A toy bee's head has two large round eyes with printed pupils that must keep looking forward. The head parts across both openings: each eye slides into the rear half from the front, edge first, before the face closes the head. Measure from the eye's axis and from a reference plane square to it, level with the head's skin.

- The opening in the head is 34.8 mm across.
- Ribs in the head leave a gap from 3.3 to 4.7 mm behind the plane, free out to 19.1 mm from the axis.
- A fixed key, 1.1 mm thick, points at the axis from the rear; its tip stands 17.5 mm from it. Its flat sides lean 16° to the axis.
- The eye should bulge clearly, by up to 10 mm.
- A twist of 0.45 N m must not turn it, and no pull may bring it out.
- 200,000 a year, for indoor play by children from three.

The eye is a hollow dome in white ABS, injection moulded. Its wall is 1.5 mm, and it bulges 6.9 mm. The body is 34.6 mm across, which leaves 0.12 mm all round in the opening.

A flange 37.8 mm across is too large for that opening, so the eye cannot come out forward. It is 1.2 mm thick in a gap of 1.4 mm, so it hardly rocks.

A round eye would still turn, so the flange has one notch for the key. The notch is 1.8 mm wide at its root and 2.4 at its mouth, which guides the key in. As the key leans, it takes up 1.5 mm of that width through the flange. At 0.45 N m the key presses with about 25 N on the notch's side, near its root first; this needs a test. The mould parts at the flange's back and needs no side core.

CAD program (CadQuery, mm):

```python
"""Eye."""

import math

import cadquery as cq

EYE_R, EYE_BULGE, EYE_SUNK = 17.3, 7, 0.1
EYE_FLANGE, EYE_FLANGE_TOP, EYE_FLANGE_T = 1.6, -3.4, 1.2
EYE_NOTCH = (1.8, 2.4)  # its width at root and mouth; a key in it keeps the pupil looking forward


def dome_mid(apex, x, z):
    """The middle of an arc that leaves the axis level at height apex and ends at (x, z)."""
    drop = apex - z
    radius = (x**2 + drop**2) / (2 * drop)
    half = math.atan2(drop, x)
    return radius * math.sin(half), apex - radius * (1 - math.cos(half))


back, inner, top = EYE_FLANGE_TOP - EYE_FLANGE_T, EYE_R - 1.5, EYE_BULGE - EYE_SUNK
eye = (
    cq.Workplane("XZ")
    .moveTo(0, top)
    .threePointArc(dome_mid(top, EYE_R - 0.05, -EYE_SUNK), (EYE_R - 0.05, -EYE_SUNK))
    .lineTo(EYE_R, EYE_FLANGE_TOP)
    .lineTo(EYE_R + EYE_FLANGE, EYE_FLANGE_TOP)
    .lineTo(EYE_R + EYE_FLANGE, back)
    .lineTo(inner, back)
    .lineTo(inner - 0.08, -EYE_SUNK - 0.7)
    .threePointArc(dome_mid(top - 1.5, inner - 0.08, -EYE_SUNK - 0.7), (0, top - 1.5))
    .close()
    .revolve(360, (0, 0), (0, 1))
)

# the key's notch
(root, mouth), rim = EYE_NOTCH, EYE_R + EYE_FLANGE
notch = (
    cq.Workplane("XY")
    .workplane(offset=back)
    .polyline([(-EYE_R, -root / 2), (-EYE_R, root / 2), (-rim, mouth / 2), (-rim, -mouth / 2)])
    .close()
    .extrude(EYE_FLANGE_T)
)

result = eye.cut(notch)
```
